A robotic mower's cutter motor is sealed under a plastic cup and loses 9 W, which must leave through this part with a rise of no more than 30 K. The motor stands on a 3.5 mm plastic roof; four metal spacers, 8 mm across, pass through the roof below its four M4 threads on a 32 mm circle. The part lies against the roof's underside and is clamped there by the motor's screws. Around the motor's axis an 18 mm hub turns at 2300 rpm and reaches up to this level, and the roof is flat out to 60 mm radius. The cutting disc below keeps damp air and clippings moving past. Yearly need: 20,000.

Heat comes in at four spacers and leaves to moving air, so the part is simply a flat cooling surface. Aluminium 5052 spreads the heat and stands up to wet grass without a coating.

The diameter follows from the 9 W. A 100 mm disc with its hole has 0.0075 m² on the underside. With about 55 W/m²K in the draught, it warms by 9 / (0.0075 × 55) ≈ 22 K on average. The heat must also spread outward through 1.5 mm of aluminium (138 W/mK), which makes the plate about 4 K warmer than that at the spacers: 26 K, which leaves a margin of 4 K to 30 K. It also stays inside the flat part of the roof.

The 20 mm bore clears the turning hub by 1 mm all round. Four 4.5 mm holes on the 32 mm circle take the screws, whose clamping force runs through metal only and does not creep away in the plastic.

A thickness of 1.5 mm is enough, as it costs only those 4 K at the spacers and the plate lies flat on the roof. A compound die pierces and blanks it in one stroke, and tumbling takes off the burrs.

The model, in build123d:

```python
"""Motor plate."""

import math
from build123d import *

CLEAR = 4.5
CUT = Mode.SUBTRACT
CUTTER_PCD = 32
PLATE_D = 100
PLATE_T = 1.5
PLATE_BORE = 20


def polar(r, degrees, x=0.0, y=0.0):
    return x + r * math.cos(math.radians(degrees)), y + r * math.sin(math.radians(degrees))


def cutter_screws():
    return [polar(CUTTER_PCD / 2, 45 + 90 * k) for k in range(4)]


with BuildPart() as plate:
    with BuildSketch():
        Circle(PLATE_D / 2)
        Circle(PLATE_BORE / 2, mode=CUT)
        with Locations(*cutter_screws()):
            Circle(CLEAR / 2, mode=CUT)
    extrude(amount=PLATE_T)

result = plate.part
```
